- Skull-faced top cover for a palm-sized toy quadcopter. It comes off for repairs and must fit one way round only.
- Datum: craft centre at floor level, z up, nose to −y.
- Holds on two level pegs, 1.3 mm thick, axes at z = 12.7, tips at x = ±12.1. The +x peg is at y = 2.5, the other at y = −2.5. Each tip's top edge is bevelled 0.6 back and 1.0 down. A web 1.1 wide under each peg reaches x = ±11.15.
- Body between the pegs: 19.5 wide. Four arms, 5.1 wide, run out from the centre at 45°, tops up to z = 13.5.
- Circuit board inside: 18 wide, y = −11.8 to 16.3, top at z = 16.2; a wire above it reaches z = 19.7.
- Propellers sweep above z = 24.5.
- Lamps inside must show through the eyes and the roof, by way of a tinted insert fitted from below.
- Falls of 1 m onto hard floors.
- 200,000 a year; walls much under 1 mm fill only locally.

The cover has to flex over two pegs, survive falls and carry a detailed face, at 200,000 a year. Injection-moulded ABS does all three.

The mould opens vertically. Only the eyes, nose and mouth face forward, so one front slide forms them, and the peg slots open downwards to need none.

- **Snap:** each flank has a lug with a slot that narrows from 1.7 to 1.54 mm, which leaves 0.12 mm on each side of the peg. The slot's outer wall starts at x = 11.75, outside the top of the peg's bevel at 11.5, and narrows to 11.3. The flank therefore spreads 12.1 − 11.3 = 0.8 mm, then a ledge closes under the peg. Turned back to front, the lugs would meet the pegs too, but the face has room for 15.6 mm from the centre at most and the board's tail reaches 16.3, so the cover goes on one way only.
- **Walls:** 1.3 mm in the roof, about 1.0 mm where its surface is sunk, and 1.08 mm in the flanks, which fill and still let the flanks spread.
- **Rim:** it arches over the four arms.
- **Light:** oval eyes of 3.3 × 2.4 mm and three roof vents, set in a shallow honeycomb. The shafts behind the eyes run straight down, so the insert can rise into them.
- **Height:** the crown stays just under z = 23, below the propellers.

The model, in FreeCAD:

```python
"""Canopy."""

import math
import FreeCAD as App
import Part
from FreeCAD import Vector

ROTOR_PITCH = 45.0
ROTOR_RADIUS = ROTOR_PITCH / math.sqrt(2)
CORNERS = {"front left": (315, 44), "front right": (225, 134), "rear right": (135, 36), "rear left": (45, 144)}
POD_TOP = 21.8
ARM_ROWS = [(-22.0, 2.55, 13.5), (-17.0, 2.5, 13.2), (-13.0, 2.4, 12.2), (-9.0, 2.3, 10.9), (-6.4, 2.25, 10.1),
            (-5.0, 2.25, 10.3), (-4.0, 2.3, 11.3), (-3.2, 2.4, 12.4), (-2.2, 2.6, 12.9)]
CAGE_HALF = 9.75
PEG_D, PEG_Y, PEG_Z, PEG_PLAY = 1.3, 2.5, 12.7, 0.12
CANOPY_ROWS = [(0, -16.9, 20.9, 23.0), (3.0, -16.7, 20.8, 22.8), (5.2, -16.3, 20.5, 22.5), (8.0, -15.5, 17.9, 21.4),
               (9.7, -14.6, 15.4, 20.3), (11.1, -13.5, 12.7, 19.1)]
CANOPY_BASE, CROWN_Y, BROW_FULL, TAIL_FULL = 7.0, -1.0, 4.1, 2.9
CANOPY_WALL, FLANK_WALL, FLANK_X, FLANK_LEAN, SHOULDER_R = 1.3, 1.08, 11.0, 2.0, 0.8
SKIRT_Z, TAIL_RIM_Z = 9.6, 11.1
JAW_EDGE = [(3.4, 8.3), (5.1, 9.8), (6.5, 12.3)]  # x, z
ARCH_Y, ARCH_TOP = (6.4, 14.2), 13.7
EYE, EYE_TILT, EYE_MOUTH, EYE_HOLE = (5.0, -15.2, 17.3), 52, (2.1, 2.0), (1.65, 1.2)
EYE_DEPTH, EYE_RISE, EYE_DRAFT = 0.9, 0.4, math.tan(math.radians(1))
SWELLINGS = [(0, 13.6, 5.0, 4.6, 0.8), (2.6, 9.3, 5.5, 3.2, 0.35), (6.8, 13.2, 3.2, 2.8, 0.6), (5.0, 17.0, 3.9, 3.3, 0.7)]
NOSE_Z, NOSE_HALF, NOSE_DEPTH = (14.7, 17.3), 1.2, 0.45
MOUTH_HALF, MOUTH_CORNER_Z, MOUTH_LIP_Z, MOUTH_FLOOR, MOUTH_DEPTH = 5.0, 13.3, 12.2, (2.9, 10.2), 0.45
LANE_EDGE = [(5.0, -13.6), (6.2, -10.0), (6.8, -4.0), (6.7, 2.0), (6.3, 7.0), (5.6, 14.0), (4.7, 22.0)]
RELIEF = 0.3
CELL_PITCH, ROW_PITCH, FIRST_ROW_Y, COMB_TIP, COMB_RIB = 1.85, 2.8, -11.7, 0.65, 0.45
COMB = {0: (0, 1, 2, 3), 1: (1.5, 2.5, 3.5), 2: (1, 2, 3), 3: (3.5,), 4: (3,)}
VENTS = [(2, 0), (4, 2), (4, -2)]  # row and column of each vent's rear lobe
LUG_Z, LUG_TOP = 9.5, PEG_Z - PEG_D / 2 - PEG_PLAY
LUG_W, LUG_IN, LUG_T, LUG_SLOT = (3.6, 3.4), (11.75, 11.3), 0.92, (1.7, PEG_D + 2 * PEG_PLAY)


def last_below(values, x):
    """Index of the last of the rising values that is not above x."""
    return sum(v <= x for v in values) - 1


def blend(rows, x):
    """The row at x, on smooth curves through the given rows that never overshoot them."""
    rates = [[(v - u) / (b[0] - a[0]) for u, v in zip(a, b)] for a, b in zip(rows, rows[1:])]
    slopes = [rates[0], *([2 * p * q / (p + q) if p * q > 0 else 0 for p, q in zip(a, b)] for a, b in zip(rates, rates[1:])), rates[-1]]
    k = min(max(last_below([r[0] for r in rows], x), 0), len(rows) - 2)
    h = rows[k + 1][0] - rows[k][0]
    t = (x - rows[k][0]) / h
    return [(1 + 2 * t) * (1 - t) ** 2 * a + t * (1 - t) ** 2 * h * p + t * t * (3 - 2 * t) * b + t * t * (t - 1) * h * q
            for a, b, p, q in zip(rows[k], rows[k + 1], slopes[k], slopes[k + 1])][1:]


def steps(a, b, count):
    return [a + (b - a) * k / (count - 1) for k in range(count)]


def polar(r, angle):
    return r * math.cos(math.radians(angle)), r * math.sin(math.radians(angle))


def both_sides(half):
    """A symmetric outline from its half on +x."""
    return [*half, *((-x, y) for x, y in reversed(half))]


def spaced(points, count):
    """Points at even steps along a fine polyline."""
    run = [0.0]
    for a, b in zip(points, points[1:]):
        run.append(run[-1] + (b - a).Length)
    spots = [(last_below(run, s), s) for s in steps(0, run[-1], count)[1:-1]]
    return [points[0], *(points[i] + (points[i + 1] - points[i]) * ((s - run[i]) / (run[i + 1] - run[i])) for i, s in spots), points[-1]]


def curve(points):
    spline = Part.BSplineCurve()
    spline.interpolate(Points=points, Parameters=[float(k) for k in range(len(points))])
    return spline.toShape()


def arch(points):
    """A spline through the points, closed by a line."""
    return Part.Wire([curve(points), Part.makeLine(points[-1], points[0])])


def polygon(points):
    """A closed outline with sharp corners."""
    corners = [Vector(*p) for p in points]
    return Part.makePolygon(corners + corners[:1])


def rounded(corners, radii):
    """A closed outline with a radius for each corner; 0 leaves it sharp."""
    arcs = []
    for before, corner, after, r in zip(corners[-1:] + corners, corners, corners[1:] + corners[:1], radii):
        a, b = (before - corner).normalize(), (after - corner).normalize()
        half = a.getAngle(b) / 2
        arcs.append((corner + a * (r / math.tan(half)),
                     corner + (a + b).normalize() * (r / math.sin(half) - r),
                     corner + b * (r / math.tan(half))))
    edges = []
    for r, arc, following in zip(radii, arcs, arcs[1:] + arcs[:1]):
        if r:
            edges.append(Part.Arc(*arc).toShape())
        edges.append(Part.makeLine(arc[2], following[0]))
    return Part.Wire(edges)


def slot(x, low, high, wide):
    """A round-ended slot along y, from low to high."""
    r = wide / 2
    a, b = Vector(x + r, low + r, 0), Vector(x + r, high - r, 0)
    c, d = Vector(x - r, high - r, 0), Vector(x - r, low + r, 0)
    return Part.Face(Part.Wire([Part.makeLine(a, b), Part.Arc(b, Vector(x, high, 0), c).toShape(),
                                Part.makeLine(c, d), Part.Arc(d, Vector(x, low, 0), a).toShape()]))


def corner_place(corner):
    angle = CORNERS[corner][0]
    return App.Placement(Vector(*polar(ROTOR_RADIUS, angle), 0), App.Rotation(Vector(0, 0, 1), angle))


def peg_places():
    """Frames with x across the lug, y up and z outward."""
    return [App.Placement(Vector(0, side * PEG_Y, 0), App.Rotation(Vector(0, side, 0), Vector(0, 0, 1), Vector(side, 0, 0), "ZXY"))
            for side in (1, -1)]


def canopy_row(x, wall=0.0):
    """Front, tail and crown of the section at x, wall inside the skin."""
    rows = [(-r[0], *r[1:]) for r in CANOPY_ROWS[:0:-1]] + CANOPY_ROWS
    here, before, after = (blend(rows, x + d) for d in (0, -1, 1))
    return [size + way * wall * math.hypot(1, (b - a) / 2) for size, a, b, way in zip(here, before, after, (1, -1, -1))]


def crown_z(x, y, wall=0.0):
    front, tail, top = canopy_row(x, wall)
    end, full = (front, BROW_FULL) if y < CROWN_Y else (tail, TAIL_FULL)
    return CANOPY_BASE + (top - CANOPY_BASE) * (1 - ((y - CROWN_Y) / (end - CROWN_Y)) ** 2) ** (1 / full)


def swelling(point):
    """How far the skull's features stand out at a point of the face."""
    reaches = [(((point.x - side * x) / wide) ** 2 + ((point.z - z) / high) ** 2, rise)
               for x, z, wide, high, rise in SWELLINGS for side in ((1, -1) if x else (1,))]
    return sum(rise * (1 - reach) ** 2 for reach, rise in reaches if reach < 1) * (point.y < CROWN_Y)


def canopy_body(wall=0.0, half=CANOPY_ROWS[-1][0]):
    """The skin, lofted from flank to flank; with wall, the smooth room inside it."""
    sections = []
    for x in steps(-half, half, 11 if wall else 25):
        front, tail, _ = canopy_row(x, wall)
        ys = [CROWN_Y + math.cos(t) * (CROWN_Y - front if t > math.pi / 2 else tail - CROWN_Y) for t in steps(math.pi, 0, 241)[1:-1]]
        fine = [Vector(x, front, CANOPY_BASE), *(Vector(x, y, crown_z(x, y, wall)) for y in ys), Vector(x, tail, CANOPY_BASE)]
        points = spaced(fine, 25 if wall else 55)
        if not wall:
            outward = [Vector(1, 0, 0).cross(b - a).normalize() for a, b in zip(points, points[2:])]
            points[1:-1] = [p + way * float(swelling(p)) for p, way in zip(points[1:-1], outward)]
        sections.append(arch(points))
    return Part.makeLoft(sections, True, False, False, 8)


def between_flanks(wall=0.0):
    lean = math.tan(math.radians(FLANK_LEAN))
    outline = both_sides([(FLANK_X - wall - (z - SKIRT_Z) * lean, z) for z in (CANOPY_BASE + 0.5, 30)])
    return Part.Face(polygon([(x, -30, z) for x, z in outline])).extrude(Vector(0, 60, 0))


def below_rim(reach=25.0, floor=0.0):
    """All that lies under the canopy's rim: jaw and cheeks, skirt, tail, and the arches over the arms."""
    near, far = ARCH_Y
    cheek_y, cheek_z = -far + 1.2, JAW_EDGE[-1][1]
    # y, z, corner radius
    side = [(cheek_y, floor, 0), (reach, floor, 0), (reach, TAIL_RIM_Z, 0), (far, TAIL_RIM_Z, 0), (far, ARCH_TOP, 2.0), (near, ARCH_TOP, 2.0),
            (near, SKIRT_Z, 0), (-near, SKIRT_Z, 0), (-near, ARCH_TOP, 2.0), (cheek_y, ARCH_TOP, 0)]
    under = Part.Face(rounded([Vector(-reach, y, z) for y, z, r in side], [r for y, z, r in side])).extrude(Vector(2 * reach, 0, 0))
    front = both_sides([*JAW_EDGE, (reach, cheek_z), (reach, floor)])
    radii = [1.2 if abs(x) < JAW_EDGE[-1][0] + 0.1 else 0 for x, z in front]
    jaw = Part.Face(rounded([Vector(x, cheek_y, z) for x, z in front], radii)).extrude(Vector(0, -(reach + cheek_y), 0))
    arms = []
    half, top = ARM_ROWS[0][1] + 0.1, ARCH_TOP - 0.2
    low = top - (ARCH_TOP - 5)
    for corner in CORNERS:
        section = rounded([Vector(-21, y, z) for y, z in ((-half, low), (half, low), (half, top), (-half, top))], [1.9] * 4)
        arms.append(Part.Face(section).extrude(Vector(9, 0, 0)).transformed(corner_place(corner).toMatrix()))
    return under.multiFuse([jaw, *arms]).removeSplitter()


def comb_cell(row, column):
    """One whole mesh of the honeycomb, in plan."""
    x, y = column * CELL_PITCH, FIRST_ROW_Y + row * ROW_PITCH
    side = (ROW_PITCH - COMB_TIP) / 2
    return [(x + dx, y + dy) for dx, dy in ((0, -side - COMB_TIP), (CELL_PITCH / 2, -side), (CELL_PITCH / 2, side),
                                            (0, side + COMB_TIP), (-CELL_PITCH / 2, side), (-CELL_PITCH / 2, -side))]


def vent_outline(row, column):
    """Three meshes without the ribs between them."""
    rear, left, right = comb_cell(row, column), comb_cell(row - 1, column + 0.5), comb_cell(row - 1, column - 0.5)
    return [*right[4:], right[0], *left[5:], *left[:3], *rear[1:]]


def inset(outline, by):
    """An anticlockwise outline with every edge moved inward."""
    points = [Vector(x, y, 0) for x, y in outline]
    inward = [Vector(0, 0, 1).cross(b - a).normalize() for a, b in zip(points, points[1:] + points[:1])]
    moved = [p + (a + b) * (by / (1 + a.dot(b))) for p, a, b in zip(points, inward[-1:] + inward, inward)]
    return [(p.x, p.y) for p in moved]


def on_crown(outline, levels):
    """A bevelled plug on the crown's slope. Levels: (inset, height above the skin)."""
    x, y = (sum(v) / len(outline) for v in zip(*outline))
    dx, dy = crown_z(x + 0.5, y) - crown_z(x - 0.5, y), crown_z(x, y + 0.5) - crown_z(x, y - 0.5)
    return Part.makeLoft([polygon([(p, q, crown_z(x, y) + dx * (p - x) + dy * (q - y) + height * math.hypot(1, dx, dy))
                                   for p, q in inset(outline, by)]) for by, height in levels], True, True)


def eye_plane(side):
    tilt = math.radians(EYE_TILT)
    z_dir = Vector(side * 0.22, -math.sin(tilt), math.cos(tilt)).normalize()
    x_dir = Vector(math.sin(tilt), side * 0.22, 0).normalize()
    return App.Placement(Vector(side * EYE[0], *EYE[1:]), App.Rotation(x_dir, z_dir.cross(x_dir), z_dir, "ZXY"))


def oval(place, height, rise, wide, high):
    """An ellipse at a height over the place's plane."""
    spots = ((wide, rise, height), (0, rise + high, height), (0, rise, height))
    return Part.Wire([Part.Ellipse(*(place.multVec(Vector(*p)) for p in spots)).toShape()])


def eye_sockets():
    """Two funnels that narrow to the oval eye holes."""
    sockets = []
    for side in (1, -1):
        sections = [oval(eye_plane(side), height, rise, wide, high) for height, rise, (wide, high) in
                    ((0.9, -0.3, [r + 0.45 for r in EYE_MOUTH]), (0.0, 0.0, EYE_MOUTH), (-EYE_DEPTH, EYE_RISE, EYE_HOLE))]
        sockets.append(Part.makeLoft(sections, True, False, False, 8))
    return sockets


def eye_shafts(less=0.0, drop=10.0):
    """From each oval a drafted shaft runs straight down inside the face; the lens's eyes come up through it."""
    shafts = []
    for side in (1, -1):
        place = eye_plane(side)
        slope = place.Rotation.multVec(Vector(0, 0, 1)).z
        sections = []
        for down in (0, drop):
            grow = down * EYE_DRAFT
            lowered = App.Placement(place.Base - Vector(0, 0, down), place.Rotation)
            sections.append(oval(lowered, 0.05 - EYE_DEPTH - less, EYE_RISE,
                                 EYE_HOLE[0] - 0.05 - less + grow, EYE_HOLE[1] - 0.05 - less + grow / slope))
        shafts.append(Part.makeLoft(sections, True, False, False, 8))
    return shafts


def lug_section(place, z, inner, outer, wide):
    """A level outline on the flank, from inner to outer."""
    return polygon([place.multVec(Vector(across, z, out)) for across, out in both_sides([(wide / 2, inner), (wide / 2, outer)])])


def peg_slots():
    """Each slot runs up inside its lug, narrowing along a ramp of 11 degrees, and comes out above it as the peg's hole."""
    slots = []
    top = PEG_Z + PEG_D / 2 + PEG_PLAY
    for place in peg_places():
        hole = slot(0, top - 8, top, LUG_SLOT[1]).translated(Vector(0, 0, CAGE_HALF - 1))
        hole = hole.extrude(Vector(0, 0, LUG_IN[1] - CAGE_HALF + 1)).transformed(place.toMatrix())
        ramp = Part.makeLoft([lug_section(place, z, CAGE_HALF - 1, LUG_IN[k], LUG_SLOT[k])
                              for z, k in ((LUG_Z - 1, 0), (LUG_Z, 0), (LUG_TOP - 0.2, 1))], True, True)
        slots.append(hole.fuse(ramp))
    return slots


def make_canopy():
    skin = canopy_body()
    room = canopy_body(CANOPY_WALL).common(between_flanks(FLANK_WALL))
    # the sunken lane runs from the honeycomb to the tail
    ribs = [p for row, column in ((4, 3), (4, 2)) for p in comb_cell(row, column)[2:5]]
    rim = [(8, ribs[0][1]), *ribs[:3], *ribs[4:], comb_cell(4, 2)[5], *comb_cell(3, 1.5)[4:], *comb_cell(2, 1)[3:5]]
    spline = Part.BSplineCurve()
    spline.interpolate([Vector(x, y, 0) for x, y in LANE_EDGE])
    ridge = spline.toShape()
    front_line, tail_line = (Part.makeLine(Vector(x, y, 0), Vector(-x, y, 0)) for x, y in (LANE_EDGE[0], LANE_EDGE[-1]))
    between_ridges = Part.Face(Part.Wire([ridge, tail_line, ridge.mirror(Vector(0, 0, 0), Vector(1, 0, 0)), front_line]))

    cells = Part.makeCompound([on_crown(comb_cell(row, side * column), ((0.06, 0.2), (0.45, -RELIEF - 0.05)))
                               for row, columns in COMB.items() for column in columns for side in ((1, -1) if column else (1,))])
    comb = between_ridges.extrude(Vector(0, 0, 25)).common(cells)

    behind = [(8, 25), (-8, 25), *((-x, y) for x, y in rim), comb_cell(2, 0)[3], *reversed(rim)]
    lane = between_ridges.common(Part.Face(polygon([(x, y, 0) for x, y in inset(behind, COMB_RIB / 2)])))
    lane = lane.cut([slot(column * CELL_PITCH, ribs[1][1] - 3.4 / 2, ribs[1][1] + 3.4 / 2, COMB_RIB) for column in (-3, -2, 2, 3)])
    lane = lane.translated(Vector(0, 0, TAIL_RIM_Z - 1)).extrude(Vector(0, 0, 15))
    lane = lane.cut(skin.translated(Vector(0, -0.6 * RELIEF, -RELIEF)))

    mouth_y = CANOPY_ROWS[-1][1]
    left, lip, right = (Vector(x, mouth_y, z) for x, z in ((-MOUTH_HALF, MOUTH_CORNER_Z), (0, MOUTH_LIP_Z), (MOUTH_HALF, MOUTH_CORNER_Z)))
    floor_left, floor_right = (Vector(side * MOUTH_FLOOR[0], mouth_y, MOUTH_FLOOR[1]) for side in (-1, 1))
    grin = Part.Wire([Part.Arc(left, lip, right).toShape(), Part.makeLine(right, floor_right),
                      Part.makeLine(floor_right, floor_left), Part.makeLine(floor_left, left)])
    mouth = Part.Face(grin).extrude(Vector(0, -6, 0))
    for z, radius in ((MOUTH_FLOOR[1], 1.2), (MOUTH_CORNER_Z, 0.25)):
        mouth = mouth.makeFillet(radius, [e for e in mouth.Edges if e.BoundBox.YLength > 5 and abs(e.CenterOfMass.z - z) < 0.01])
    mouth = mouth.cut(skin.translated(Vector(0, MOUTH_DEPTH, 0)))

    part = skin.common(between_flanks())
    part = part.makeFillet(SHOULDER_R, [e for e in part.Edges if SKIRT_Z < e.CenterOfMass.z < POD_TOP])
    part = part.cut(lane)
    part = part.cut(mouth)
    # nose: a three-sided dent
    low, high = (min((v.Point for v in skin.common(Part.makeLine(Vector(0, -30, z), Vector(0, CROWN_Y, z))).Vertexes), key=lambda p: p.y)
                 for z in NOSE_Z)
    up = high - low
    tall = up.Length
    nose = App.Placement(low, App.Rotation(Vector(1, 0, 0), up, Vector(1, 0, 0).cross(up), "ZXY"))
    dents = []
    for height, size in ((0.6, 1.5), (0.15 - NOSE_DEPTH, 0.55)):
        corners = [nose.multVec(Vector(x * size, tall / 3 + (y - tall / 3) * size, height))
                   for x, y in ((-NOSE_HALF, 0), (NOSE_HALF, 0), (0, tall))]
        dents.append(rounded(corners, [0.25 * size] * 3))
    part = part.cut(Part.makeLoft(dents, True, False, False, 8))
    # honeycomb, vents and eyes
    part = part.cut(comb)
    part = part.cut([on_crown(vent_outline(*vent), ((0.06, 0.2), (0.33, -RELIEF), (0.33, -2.5))) for vent in VENTS])
    part = part.cut(eye_sockets())
    part = part.cut(eye_shafts())
    part = part.cut(room)
    part = part.cut(below_rim())
    # the lugs that ride over the pegs and snap in under them
    for place in peg_places():
        lug = Part.makeLoft([lug_section(place, z, FLANK_X - 0.5, LUG_IN[k] + LUG_T, LUG_W[k]) for k, z in enumerate((LUG_Z, LUG_TOP))], True)
        lug = lug.makeFillet(LUG_T - 0.1, [e for e in lug.Edges if abs(e.CenterOfMass.x) > LUG_IN[0]
                                           and LUG_Z + 0.5 < e.CenterOfMass.z < LUG_TOP - 0.5])
        part = part.fuse(lug)
    return part.cut(peg_slots())


result = make_canopy()
Part.show(result)
```
